An upright pump shaft turns at 1,420 rpm above a tank of abrasive slurry, and some liquid creeps up it toward a lip seal. We need something on the shaft that throws this off first. The shaft is Ø28, with a groove Ø26 and 5 wide whose top lies 9 below the seal's housing. The seal is Ø47 outside, and its used grease drips down here. During assembly the part comes on over the Ø28 shaft from below, and then a flange with a Ø60 bore has to pass over it. Yearly need: 200.

A plain rubber ring does this without any fastener. I cut it from 5 mm NBR sheet, which fills the groove's width and tolerates the grease as well as water.

The bore is 25, so on the Ø26 seat it is stretched by 4% and grips. To get there it has to stretch 12% over the Ø28 shaft, which rubber of this kind does easily by hand. The groove's sides then hold its height.

The outside is Ø55. That covers the Ø47 seal from below and leaves 2.5 mm all round for the flange to pass. At 1,420 rpm the rim runs at π × 0.055 × 23.7 = 4.1 m/s, about 60 g, so drops leave it sideways before they reach the seal. A shaped lip would need a mould and gain little.

The part in CadQuery (millimetres):

```python
"""Slinger."""

import cadquery as cq

CARRIER_PILOT = (60, 4)
SLINGER_D = CARRIER_PILOT[0] - 5
SLINGER_T = 5
SLINGER_SEAT = 26

result = (
    cq.Workplane("XY")
    .circle(SLINGER_D / 2)
    .circle((SLINGER_SEAT - 1) / 2)  # stretched into the shaft's groove
    .extrude(SLINGER_T)
)
```
